The outer wing of a drone plugs onto the centre wing. Near the joint, one rib steadies the far end of the pin that sets the wing's angle. Design that rib.
- Datum: x aft from the root's leading edge, z up from the chord line.
- Section here: 14% thick, 3% camber, chord 342 mm, from x 17.6 to x 360, inside 1.2 mm skins bonded above and below.
- Ahead of x 132 a plastic sleeve fills the section; the rib bonds to its rear face.
- Pin: 12 mm diameter at x 250, z 4.3, bonded in. It pushes about 50 N up or down.
- Two stringers, 3 × 6 mm, run under the upper skin at x 161 and 223.
- Cables pass at x 163, z 9, in a band 20 mm wide.
- The rear edge is free; no control surface lies behind.
- Needed: 120 a year.

The load is small: 50 N on a 12 mm pin in a 6 mm rib is 0.7 MPa. Birch plywood carries that easily, glues well to plastic and wood, and a laser cuts the whole outline, holes and notches in one pass without tooling.

The rib starts at the sleeve's rear face and ends at x 332, where the section is still about 9 mm high. Further back it would be a fragile sliver. The outline lies 0.15 mm inside the skins for glue and is taken at the rib's smaller, outboard face, so the taper never forces the skins apart.

The pin's hole is 12.3 mm, again a glue line all round. A 28 × 14 mm slot passes the cables. Two notches in the upper edge seat the stringers; they are slightly wider than the 3 mm strips, because these cross the rib at an angle.

The part in CadQuery (millimetres):

```python
"""Joiner rib."""

import math
import cadquery as cq

BOND = 0.15  # glue line
PLY = 6
CHORD = 360
DIHEDRAL = 2
WING_FOIL = (0.14, 0.03)  # thickness and camber
SKIN, EDGE = 1.2, 1.35  # skin and half the trailing edge
OUTER_SPAN = 860
TIP_CHORD = 220
REAR_SPAR = (250, 8)
COLLAR_X = 132
STRINGER = (3, 6)
STRINGER_SHARES = (0.42, 0.6)
PIN_D = 12
CONDUIT = (163, 9)
RIB_S = 102  # inboard face


def foil(chord, side, inset=0, end=1.0):
    """Points (x, z) along the upper (side 1) or lower surface of a four-digit section, from the nose to end x chord."""
    thick, camber = WING_FOIL

    def point(u):
        t = u * u
        half = 5 * thick * (0.2969 * u - 0.126 * t - 0.3516 * t ** 2 + 0.2843 * t ** 3 - 0.1036 * t ** 4)
        line = camber * (1 - ((t - 0.4) / (0.4 if t < 0.4 else 0.6)) ** 2)
        return chord * t, chord * (line + side * half) + side * EDGE * t

    points = [(inset, 0)]
    for k in range(1, 21):
        u = math.sqrt(end) * k / 20
        (x, z), (x1, z1) = point(u), point(u + 1e-5)
        run = math.hypot(x1 - x, z1 - z)
        points.append((x + side * inset * (z1 - z) / run * (k < 20), z - side * inset * (x1 - x) / run))
    return points


def outer_chord(s):
    return CHORD + (TIP_CHORD - CHORD) * s / OUTER_SPAN


def skin_point(share, s):
    """On the outside of an outer wing's upper skin, at that share of the chord."""
    chord = outer_chord(s)
    return cq.Vector(CHORD - (1 - share) * chord, s, foil(chord, 1, end=share)[-1][1])


def under_skin(share, depth):
    """The plane at the root, so deep under the upper skin, whose x runs outboard at that share of the chord and whose z points into the wing."""
    root = skin_point(share, 0)
    along = skin_point(share, OUTER_SPAN) - root
    across = skin_point(share + 0.01, 0) - skin_point(share - 0.01, 0)
    into = along.cross(across).normalized()
    return cq.Plane(root + into * depth, along, into)


def at_station(plane, s):
    """Where the x axis of a plane meets station s."""
    return plane.origin + plane.xDir * ((s - plane.origin.y) / plane.xDir.y)


def notch(plane, width, depth, s):
    """The seat of a stringer in the rib whose inboard face is at s."""
    middle = at_station(plane, s + PLY / 2)
    angle = math.degrees(math.atan2(-plane.zDir.x, plane.zDir.z))
    return (
        cq.Workplane("XZ", origin=(middle.x, 0, middle.z))
        .transformed(rotate=(0, 0, angle))
        .center(0, depth + BOND - (depth + 5) / 2)
        .rect((width + PLY * plane.xDir.x) / plane.xDir.y + 2 * BOND, depth + 5)
        .extrude(PLY, both=True)
    )


# The section inside the skins
chord = outer_chord(RIB_S + PLY)
upper, lower = (
    [(CHORD - chord + x, z) for x, z in foil(chord, side, SKIN + BOND, 1 - 28 / chord)]
    for side in (1, -1)
)
outline = upper[::-1] + lower[1:]

# Where the pin, which runs in the centre wing's direction, meets the rib
dihedral = math.radians(DIHEDRAL)
pin = (REAR_SPAR[0], REAR_SPAR[1] / math.cos(dihedral) - (RIB_S + PLY / 2) * math.tan(dihedral))

rib = (
    cq.Workplane("XZ")
    .spline(outline, parameters=list(range(len(outline))))
    .close()
    .pushPoints([pin])
    .circle(PIN_D / 2 + 0.15)
    .pushPoints([CONDUIT])
    .slot2D(28, 14)
    .extrude(PLY / 2, both=True)
)

for share in STRINGER_SHARES:
    rib = rib.cut(notch(under_skin(share, SKIN + BOND), *STRINGER, RIB_S))

# the joiner's sleeve carries the nose
nose = cq.Workplane("XY").box(2 * COLLAR_X, 2 * PLY, 100).translate((BOND, 0, 0))
result = rib.cut(nose)
```
